The front housing of a steering gearbox holds the output shaft and carries the whole unit, so keep it light. Stations run from the truck plate's face towards the motor, angles anticlockwise from the right as seen from the motor.

- Plate: 85 mm bore; four M10 screws on a 135 mm circle at 37, 139, 198 and 338 degrees; 8 mm pin on a 140 mm circle at 273.
- Two 30 x 62 x 16 bearings, from -19 and from 12, a 15 mm sleeve between their outer rings.
- Seal 50 x 62 x 7 from -31. Pinion teeth, 62.5 mm across, from -46 forwards.
- Ring gear, 105 mm across, from 36: a 79 mm spigot reaches 2 mm forwards; eight M8 threads on a 91 mm circle, every 45 degrees from 0.
- A 60 mm carrier turns from 31.5 on.

Bearing loads: 8.9 kN in front, 5.4 kN the other way behind; torque 90 Nm. Water outside, grease inside. 3,000 a year.

The bearing seats must line up with each other and with the plate, so I turn the part from 6061-T6 billet and bore both seats in one chucking. One 62 mm bore takes seal, bearings and sleeve. A 56 mm shoulder stops the rear bearing at 28, and a circlip groove holds the front one.

An 85 mm pilot, 3 mm high, centres the flange in the plate, and the 82 mm nose ends at -33, clear of the pinion's teeth. The flange is 12 mm thick, which gives the M10 threads almost 1.2 diameters.

The M8 screws enter from the front. Their 18 mm heads overlap the nose, so eight 21 mm flutes run along it, and countersinks bring the heads flush under the plate. The flutes leave 4 mm of wall over the bearing bore and 2.5 mm over the circlip groove.

Behind the shoulder the bore opens to 68 mm round the carrier, then to 79 mm for the ring's spigot. Three scallops and a flat shape the rim.

The part in build123d (millimetres):

```python
"""Flange. z runs towards the motor from the nose's front end: z = 0 is station -33, and the truck plate's face is at z = 33."""

from math import cos, hypot, radians, sin
from build123d import *

BODY_D = 105
NOSE_AT = -33
OUTPUT_RING_AT = 36
LEAD = 0.5
FLANGE_D, FLANGE_T, NOSE_D, PILOT_D, PILOT_L = 155, 12, 82, 85, 3
NOSE_L = -NOSE_AT
FLANGE_L = NOSE_L + OUTPUT_RING_AT
BOLT_R = 45.5
FLANGE_SCREWS = 8
FLUTE_D = 21
FLANGE_HOLE_D = 9
FLANGE_SINK_D = 18
SCALLOP_R, SCALLOPS = 15, [(80, 116), (80, 161), (81.5, 18)]  # centres: radius, angle
FLAT_AT, FLAT_ANGLE, FLAT_END, RIM_CORNER_R = 60, 75.5, 30, 3  # the flat runs out in a scallop's radius
MOUNT_R, MOUNT_M, MOUNT_ANGLES = 67.5, 10, [37, 139, 198, 338]
PIN_HOLE_R, PIN_HOLE_D, PIN_HOLE_ANGLE = 70, 8, 273
BEARING, BEARINGS_AT = (30, 62, 16), (-19, 12)  # two 6206: bore, outside, width
BORE_CLIP = (65, 2, 2.15)  # DIN 472 for a 62 bore: groove diameter, thickness, groove width
SHOULDER_D, SHOULDER_L, CHAMBER_D = 56, 2.5, 68
COLLAR_AT = BEARINGS_AT[1] + BEARING[2]
SPIGOT_D, SPIGOT_L = 79, 2
UP = (Align.CENTER, Align.CENTER, Align.MIN)


def polar(r, angle):
    return r * cos(radians(angle)), r * sin(radians(angle))


def spaced(count, first=0):
    return [first + 360 * k / count for k in range(count)]


FLANGE_SCREW_POINTS = [polar(BOLT_R, a) for a in spaced(FLANGE_SCREWS)]
MOUNT_POINTS = [polar(MOUNT_R, a) for a in MOUNT_ANGLES]


def groove(d, clip, z):
    """A circlip's groove in diameter d, from z on."""
    return [(d, z), (clip[0], z), (clip[0], z + clip[2]), (d, z + clip[2])]


BORE_CLIP_Z = NOSE_L + BEARINGS_AT[0] - BORE_CLIP[2]
SHOULDER_Z = NOSE_L + COLLAR_AT
FLANGE_SECTION = [
    (NOSE_D, 0, LEAD), (NOSE_D, NOSE_L - PILOT_L), (PILOT_D, NOSE_L - PILOT_L, 1), (PILOT_D, NOSE_L), (FLANGE_D, NOSE_L, LEAD),
    (FLANGE_D, NOSE_L + FLANGE_T, LEAD), (BODY_D, NOSE_L + FLANGE_T), (BODY_D, FLANGE_L, 0.3),
    (SPIGOT_D, FLANGE_L, LEAD), (SPIGOT_D, FLANGE_L - SPIGOT_L - LEAD), (CHAMBER_D, FLANGE_L - SPIGOT_L - LEAD), (CHAMBER_D, SHOULDER_Z + SHOULDER_L),
    (SHOULDER_D, SHOULDER_Z + SHOULDER_L), (SHOULDER_D, SHOULDER_Z), (BEARING[1], SHOULDER_Z),
    *groove(BEARING[1], BORE_CLIP, BORE_CLIP_Z)[::-1], (BEARING[1], 0, LEAD)]


def section_points(corners):
    """The section as (radius, z) points, with its chamfers cut."""
    plain, points = [Vector(c[0] / 2, c[1]) for c in corners], []
    for k, (corner, p) in enumerate(zip(corners, plain)):
        neighbours = (plain[k - 1], plain[(k + 1) % len(plain)])
        points += [p + (q - p).normalized() * corner[2] for q in neighbours] if len(corner) > 2 and corner[2] else [p]
    return [(p.X, p.Y) for p in points]


def section(corners):
    with BuildSketch(Plane.XZ) as sketch:
        with BuildLine():
            Polyline(*section_points(corners), close=True)
        make_face()
    return sketch.sketch


def face_down(z, points):
    return [Location((x, y, z), (180, 0, 0)) for x, y in points]


def flange_outline():
    with BuildSketch() as rim:
        Circle(FLANGE_D / 2)
        with Locations(*[polar(*centre) for centre in SCALLOPS]):
            Circle(SCALLOP_R, mode=Mode.SUBTRACT)
        with Locations(Rot(0, 0, FLAT_ANGLE) * Pos(FLAT_AT, -FLAT_END - SCALLOP_R)):
            RectangleRounded(FLANGE_D, FLANGE_D, SCALLOP_R, align=(Align.MIN, Align.MIN), mode=Mode.SUBTRACT)
        corners = [v for v in rim.vertices() if hypot(v.X, v.Y) > FLAT_AT + 8 and v.Y > 0]
        fillet(corners, RIM_CORNER_R)
    return rim.sketch


rim = flange_outline()
with BuildPart() as flange:
    revolve(section(FLANGE_SECTION))
    extrude(rim, amount=FLANGE_L, dir=(0, 0, 1), mode=Mode.INTERSECT)
    with Locations(*FLANGE_SCREW_POINTS):
        Cylinder(FLUTE_D / 2, NOSE_L, align=UP, mode=Mode.SUBTRACT)
    with Locations(*face_down(NOSE_L, FLANGE_SCREW_POINTS)):
        CounterSinkHole(FLANGE_HOLE_D / 2, FLANGE_SINK_D / 2, OUTPUT_RING_AT, 90)
    with Locations(*face_down(NOSE_L, MOUNT_POINTS)):
        CounterSinkHole(MOUNT_M / 2, MOUNT_M / 2 + LEAD, FLANGE_T, 90)
    with Locations(*face_down(NOSE_L, [polar(PIN_HOLE_R, PIN_HOLE_ANGLE)])):
        CounterSinkHole(PIN_HOLE_D / 2, PIN_HOLE_D / 2 + LEAD, FLANGE_T, 90)

result = flange.part
```
